- Carries an air valve on top of a robot's elbow, and the last ties of its two cables.
- Datum: midway between two M6 threads in the elbow's flat pad, which lie at y ±17; x left, y back. The pad spans x -38 to +22 and y -31 to +85.
- Valve: 0.76 kg, body 62 × 90 mm, centred at x -78, y 35. Its two M4 screws come from above at (-102, 0) and (-54, 70).
- Cable ties, one M4 each from above: coil at (-179, 29), pressure switch at (-26, 151). The coil's is on a bracket 14 mm wide, whose leg hangs down with its inner face at x -199.25. Its bend has an inside radius of 1.5 mm and so starts at x -197.75; the plate must end before that.
- All four M4 points overhang the pad. The elbow's curved top leaves 16 mm under the plate at (-54, 70), and more at the others.
- The elbow accelerates hard in all directions; coolant mist.
- Number needed: 1,500 a year.

All mounting points lie in one plane, so a flat plate is enough: laser cut from DC01, tapped and zinc plated.

Nuts under the plate would each need a spanner held in from the side, so the plate itself holds the threads. At 4 mm it gives M4 more than five turns. The valve hangs out beyond the pad, with its weight about 40 mm from the pad's edge. The pad helps only while the valve presses down. When a move throws it up, the plate bends at its two screws, 78 mm from the valve, and 0.5 kg of the plate itself pulls along at 63 mm. The plate is 118 mm wide there, less two holes, so one g bends it by 9.81 × (0.76 × 78 + 0.5 × 63) / ((118 - 2 × 6.6) × 4²/6) ≈ 3.2 MPa, and perhaps three times that close to the screw heads. Even hard moves leave it far from yielding.

The main field, 126 × 118 mm, lies on the pad and carries the valve. Two tongues 16 mm wide reach out to the ties, which saves a much larger plate. They hold each cable just before its terminal, so motion doesn't work the connection loose. Two 6.6 mm holes take the M6 screws beside the valve.

CAD program (CadQuery, mm):

```python
"""Valve plate. Its underside is z = 0, and the brief's datum, midway between the M6 holes, lies at (-2, -169)."""

import cadquery as cq

THICKNESS = 4
CLEAR = {6: 6.6}
VALVE_PLATE_TAPS = [(-2, y) for y in (-186, -152)]
VALVE_AT, VALVE_SCREWS = (-80, -134), (48, 70)
VALVE_TIES = [(-181, -140), (-28, -18)]
# Corners (x, y, radius)
VALVE_PLATE = [(-116, -198, 6), (10, -198, 6), (10, -80, 6), (-20, -80, 4), (-20, -11, 4), (-36, -11, 4), (-36, -80, 4), (-116, -80, 6),
               (-116, -132, 4), (-199.5, -132, 1), (-199.5, -148, 1), (-116, -148, 4)]

plate = cq.Workplane("XY").polyline([(x, y) for x, y, _ in VALVE_PLATE]).close().extrude(THICKNESS)
for x, y, radius in VALVE_PLATE:
    plate = plate.edges(cq.selectors.NearestToPointSelector((x, y, THICKNESS / 2))).fillet(radius)

plate = plate.faces(">Z").workplane(origin=(0, 0, 0)).pushPoints(VALVE_PLATE_TAPS).hole(CLEAR[6])

# valve and tie mount screws, M4
valve_screws = [(VALVE_AT[0] + i * VALVE_SCREWS[0] / 2, VALVE_AT[1] + i * VALVE_SCREWS[1] / 2) for i in (-1, 1)]
result = plate.faces(">Z").workplane(origin=(0, 0, 0)).pushPoints(valve_screws + VALVE_TIES).hole(4)
```
